An encoder rides on a motor's shaft, and its body must be kept from turning without being forced sideways. Design the link between the body and a fixed plate. Distances run rearward from the plate's face.

- Plate: four M3 threads, 38 mm to each side of the axis and 5 mm above and below it.
- Encoder: 58 mm across, front face at 9.8 mm. It has flats 30 mm above and below the axis, on raised pads 18 mm wide that run only from 16.5 to 23.5 mm, each with two M3 threads 10 mm apart, at 20 mm.
- A 15 mm shaft turns in the middle.

The shaft may run out by 0.05 mm, and the encoder's bearings should see less than 10 N from that. It also grows a little lengthwise. The encoder may sit a few tenths off the plate's holes. Any twist of the body shows as a position error. It works in a closed, dry housing at 3,000 rpm; 6,000 a year.

Stiff in twist and soft sideways means thin strip on edge. I use stainless spring steel 301, 0.3 mm thick, blanked in a compound die and then folded.

A flat ring, 56 mm outside and 40 inside, lies 8 mm behind the plate. Four legs 20 mm wide fold from it. The left and right ones go forward to the plate and bend when the encoder moves sideways. The upper and lower ones go back along the encoder's flats and bend when it moves up or down. Against twist every leg is loaded in its own plane, where it is stiff. Lengthwise the thin ring itself gives.

I estimate 95 N/mm across, to be tested; 0.05 mm of run-out then costs about 5 N.

The feet have 4.2 mm holes for M3 screws, which take up 0.6 mm of fixed offset before they are tightened. Each screw needs a 7 mm washer: at full offset its 5.5 mm head alone would cover the hole's far edge by only 0.05 mm. The bends have 1.2 mm inside radius, four times the thickness, so the hard strip doesn't crack.

The model, in CadQuery:

```python
"""Flexure. The origin is on the axis at the ring's front face, 8 mm behind the plate's face; z points rearward and y up.
Stiff in torsion. Two legs fold forward to the plate and give sideways; two fold back to the encoder and give upward.
At about 95 N/mm, a run-out of 0.05 asks 5 N of the encoder's bearings. The feet's wide holes take up a fixed offset."""

import math
import cadquery as cq

CLEARANCE = {2.5: 2.9, 3: 3.4, 4: 4.5, 5: 5.5, 8: 9}
FLEXURE_T = 0.3
FLEXURE_BEND = 1.2
FLEXURE_OD = 56
FLEXURE_ID = 40
LEG_W = 20
OUTER_LEG, OUTER_LEG_L, FOOT_SCREW, FOOT_END, FOOT_HOLE_D = 32.5, 8, 38, 42.5, 4.2
INNER_LEG, INNER_LEG_L, LEG_SCREW, LEG_SCREW_SPACING = 30, 16, 12, 10
FLEXURE_SCREWS = [(side * FOOT_SCREW, end * LEG_SCREW_SPACING / 2) for side in (1, -1) for end in (1, -1)]


def flexure_plate(outer_reach, inner_reach):
    """The ring with its four arms."""
    plate = (
        cq.Workplane("XY").circle(FLEXURE_OD / 2).extrude(FLEXURE_T)
        .union(cq.Workplane("XY").rect(2 * outer_reach, LEG_W).extrude(FLEXURE_T))
        .union(cq.Workplane("XY").rect(LEG_W, 2 * inner_reach).extrude(FLEXURE_T))
    )
    plate = (
        plate.edges("|Z")
        .filter(lambda e: abs(math.hypot(e.Center().x, e.Center().y) - FLEXURE_OD / 2) < 0.01)
        .fillet(1.5)
    )
    return plate.cut(cq.Workplane("XY").circle(FLEXURE_ID / 2).extrude(FLEXURE_T))


def encoder_screw_seats(z=LEG_SCREW):
    """Where the inner legs lie on the encoder; z points outward."""
    return [
        cq.Plane(origin=(end * LEG_SCREW_SPACING / 2, side * INNER_LEG, z), xDir=(1, 0, 0), normal=(0, side, 0))
        for side in (1, -1) for end in (1, -1)
    ]


t, r, foot = FLEXURE_T, FLEXURE_BEND, -OUTER_LEG_L
outer = (
    cq.Workplane("XZ")
    .moveTo(FLEXURE_OD / 2, 0)
    .lineTo(OUTER_LEG - r, 0)
    .tangentArcPoint((r, -r))
    .lineTo(OUTER_LEG, foot + r + t)
    .tangentArcPoint((r + t, -(r + t)))
    .lineTo(FOOT_END, foot)
    .lineTo(FOOT_END, foot + t)
    .lineTo(OUTER_LEG + t + r, foot + t)
    .tangentArcPoint((-r, r))
    .lineTo(OUTER_LEG + t, -r)
    .tangentArcPoint((-(r + t), r + t))
    .lineTo(FLEXURE_OD / 2, t)
    .close()
    .extrude(LEG_W / 2, both=True)
)
inner = (
    cq.Workplane("YZ")
    .moveTo(FLEXURE_OD / 2, 0)
    .lineTo(INNER_LEG - r, 0)
    .tangentArcPoint((r + t, r + t))
    .lineTo(INNER_LEG + t, INNER_LEG_L)
    .lineTo(INNER_LEG, INNER_LEG_L)
    .lineTo(INNER_LEG, t + r)
    .tangentArcPoint((-r, -r))
    .lineTo(FLEXURE_OD / 2, t)
    .close()
    .extrude(LEG_W / 2, both=True)
)

flexure = flexure_plate(OUTER_LEG - r, INNER_LEG - r)
for leg in (outer, inner):
    for turn in (0, 180):
        flexure = flexure.union(leg.rotate((0, 0, 0), (0, 0, 1), turn))
flexure = flexure.cut(
    cq.Workplane("XY", origin=(0, 0, foot)).pushPoints(FLEXURE_SCREWS).circle(FOOT_HOLE_D / 2).extrude(2 * t, both=True)
)
for seat in encoder_screw_seats():
    flexure = flexure.cut(cq.Workplane(seat).circle(CLEARANCE[3] / 2).extrude(2 * t, both=True))

result = flexure
```
